Between the freezer's machine deck and the cabinet above it stands a frame on each side. One design has to serve left and right: 6,000 a year. Sizes in mm: x from the middle, y from the rear face, z from the ground.

- It stands on the deck floor at z = 111 and carries the cabinet at z = 530.
- Rear and front panels enclose it, inner faces at y = 1.2 and 783.8.
- A removable cover lies against its outer face, x = 572.8, with 4.2 mm tapping screws at y/z 230/515, 555/515, 20/149, 20/464, 765/149 and 765/464.
- The cabinet has M6 nuts at x = 548, y = 120 and 665, screwed from below.
- An electrical box reaches out to x = 550.4, up to z = 350.

With the cover off, a fitter must reach the machinery. On an uneven floor 500 kg can come down through one corner.

Load and access pull against each other here, so the piece is a frame round a large window. It is cut from 2 mm DC01 and folded inward on all four edges, with open corners so that the folds don't collide.

The window measures 692.6 × 349 mm. It leaves 45 mm of web at front and rear, and 35 mm above and below. At a screw hole, a corner post is then an angle of about 124 mm² (45 × 2 + 20 × 2 − 3.2 × 2), which 500 kg presses to 40 MPa (4,900 / 124).

Three of the flanges are 22 mm deep and end at x = 550.8, just clear of the electrical box. The top one is 42 mm deep, because the cabinet's screws lie 24.8 mm in from the outer face. They go up through 7 mm holes and are reached through the window.

Six 3.2 mm holes take the cover's tapping screws. All holes are symmetrical from front to rear, so the same piece turned round fits the other side. It is welded in and powder-coated with the deck.

The model, in FreeCAD:

```python
"""Side frame, drawn about the middle of its outer face: x runs along the deck's side, y up and z into the deck."""

import math

import FreeCAD as App
import Part
from FreeCAD import Vector

X, Y, Z = Vector(1, 0, 0), Vector(0, 1, 0), Vector(0, 0, 1)
SIDES = (1, -1)


def seat(point, out, along=None):
    """A place on a face, with z pointing out of it."""
    if along is None:
        turn = App.Rotation(Z, out)
    else:
        turn = App.Rotation(along, out.cross(along), out, "ZXY")
    return App.Placement(Vector(*point), turn)


def grid(xs, ys):
    return [(x, y) for x in xs for y in ys]


W = 1148
D = 785
DECK = 530
CASTOR_H = 100
DOUBLER_T = 8
BASE_T = 3
FLOOR = CASTOR_H + DOUBLER_T + BASE_T
COVER_T, POST_T, POST_LIP, POST_TOP = 1.2, 2, 22, 42
DECK_W = W - 2 * COVER_T
COVER_HOLES = [(230, 515), (D - 230, 515), *grid((20, D - 20), (149, 464))]
POST_AT = [seat((s * DECK_W / 2, D / 2, (FLOOR + DECK) / 2), X * -s, Y * -s) for s in SIDES]
CABINET_BOLTS = [seat((x, y, DECK - POST_T), Z * -1) for x, y in grid((548, -548), (120, D - 120))]
TOOTHED_T = 0.5  # a toothed washer under the first screw of each painted cover bonds it to earth
COVER_SCREWS = [seat((s * (W / 2 + TOOTHED_T * (k == 0)), y, z), X * s) for s in SIDES for k, (y, z) in enumerate(COVER_HOLES)]
PILOT_42 = 3.2


def drill(shape, places, d, on, deep=12):
    """Holes at places of the product, in a piece that stands at on."""
    pin = Part.makeCylinder(d / 2, 2 * deep, Vector(0, 0, -deep))
    return shape.cut([pin.transformed((on.inverse() * p).toMatrix()) for p in places])


def rounded(w, h, r, t):
    """A plate centred on the origin, with rounded corners."""
    plate = Part.makeBox(w, h, t, Vector(-w / 2, -h / 2, 0))
    return plate.makeFillet(r, [e for e in plate.Edges if e.BoundBox.ZLength > t / 2])


def folded(wide, left, right, t, long):
    """Sheet bent along y into a channel with lips up to left and right; the inside radius is one thickness."""
    x, r = wide / 2, 2 * t
    c = math.sqrt(0.5)

    def at(px, pz):
        return Vector(px, -long / 2, pz)

    def line(a, b):
        return Part.LineSegment(at(*a), at(*b)).toShape()

    def bend(a, side, radius, b):
        middle = at(side * (x - r + radius * c), r - radius * c)
        return Part.Arc(at(*a), middle, at(*b)).toShape()

    wire = Part.Wire([
        line((-x, left), (-x, r)),
        bend((-x, r), -1, r, (-x + r, 0)),
        line((-x + r, 0), (x - r, 0)),
        bend((x - r, 0), 1, r, (x, r)),
        line((x, r), (x, right)),
        line((x, right), (x - t, right)),
        line((x - t, right), (x - t, r)),
        bend((x - t, r), 1, t, (x - r, t)),
        line((x - r, t), (-x + r, t)),
        bend((-x + r, t), -1, t, (-x + t, r)),
        line((-x + t, r), (-x + t, left)),
        line((-x + t, left), (-x, left)),
    ])
    return Part.Face(wire).extrude(Vector(0, long, 0))


t, long, high = POST_T, D - 2 * COVER_T, DECK - FLOOR
post = folded(long, POST_LIP, POST_LIP, t, high - 6 * t)
post = post.fuse(folded(high, POST_LIP, POST_TOP, t, long - 6 * t).rotated(Vector(0, 0, 0), Z, 90))
post = post.removeSplitter()
post = post.cut(rounded(long - 90, high - 70, 15, t))
post = drill(post, COVER_SCREWS[:6], PILOT_42, POST_AT[0])
post = drill(post, CABINET_BOLTS[:2], 7, POST_AT[0])

result = post.removeSplitter()
Part.show(result)
```
